Cutting heads stand on a post that turns with a boring bar. Between post and head there is a 75 mm gap to fill, from 577 to 652 mm off the bar's axis. One on each of two opposed posts: 40 a year.

The post's top and the larger head's seat are both 298 × 265 mm. From the centre:
- the post has M20 threads, 20 mm deep, at ±122 along and ±114 across;
- one kind of head is held by four long M20 screws passing right through into those threads;
- the other kind brings M16 screws at ±122 and ±58, and then the block needs its own M20 screws, with heads below the seat.

The boring tool cuts with 4 kN, 103 mm above the seat. Mass out here loads the bar and the crane, so keep it low. Used outdoors.

The load is small for a block this size, so mass picks the material. In 6061 aluminium the plain block weighs 16 kg; in steel it would be 46. It is milled from plate and anodised against the weather.

One pattern serves both heads. Four M20 holes go through, counterbored 45 mm deep, which leaves 30 mm under a screw head. An M20 × 50 then fills the post's 20 mm thread, and long screws pass through the same holes. Four M16 threads, 30 mm deep, take the other head; aluminium needs that length.

Two side pockets, 152 wide, 52 deep and 51 high, save another 2 kg. They lie between the screws and leave 24 mm under the head's seat. Beside the counterbores only 2 mm of wall is left, but the screw heads bear on the floor, not on that wall.

CAD program (CadQuery, mm):

```python
"""Spacer block."""

import cadquery as cq

PITCH = {5: 0.8, 6: 1, 8: 1.25, 10: 1.5, 12: 1.75, 16: 2, 20: 2.5, 24: 3, 30: 3.5}
CLEAR = {5: 5.5, 6: 6.6, 8: 9, 10: 11, 12: 13.5, 16: 17.5, 20: 22}
SINK = {5: 10, 6: 11, 8: 15, 10: 18, 12: 20, 16: 26, 20: 33}


def both(*sizes):
    return [side * size for size in sizes for side in (-1, 1)]


def grid(us, vs):
    return [(u, v) for u in us for v in vs]


CARRIER_L = 298
STACK_BOLTS = grid(both(122), both(114))
STACK_W = 265
SPACER_T = 75
ADAPTER_BOLTS = grid(both(122), both(58))

block = (
    cq.Workplane("XY")
    .box(CARRIER_L, STACK_W, SPACER_T, centered=(True, True, False))
    .edges("|Z")
    .fillet(15)
)

# Pocket open at the long side of the block and underneath
pocket = (
    cq.Workplane("XY", origin=(0, STACK_W / 2 - 52, 0))
    .box(152, STACK_W / 2 + 52, 51, centered=(True, False, False))
    .edges("|Z")
    .fillet(10)
)
block = block.cut(pocket).cut(pocket.rotate((0, 0, 0), (0, 0, 1), 180))

# Counterbored bolt holes
block = (
    block.faces(">Z")
    .workplane(origin=(0, 0, SPACER_T))
    .pushPoints(STACK_BOLTS)
    .cboreHole(CLEAR[20], SINK[20], 45)
)

# Tapped holes, with the tap drill running on below the thread
result = (
    block.faces(">Z")
    .workplane(origin=(0, 0, SPACER_T))
    .pushPoints(ADAPTER_BOLTS)
    .hole(16, 30)
    .faces(">Z")
    .workplane(origin=(0, 0, SPACER_T))
    .pushPoints(ADAPTER_BOLTS)
    .hole(16 - PITCH[16], 30 + 3 * PITCH[16])
)
```
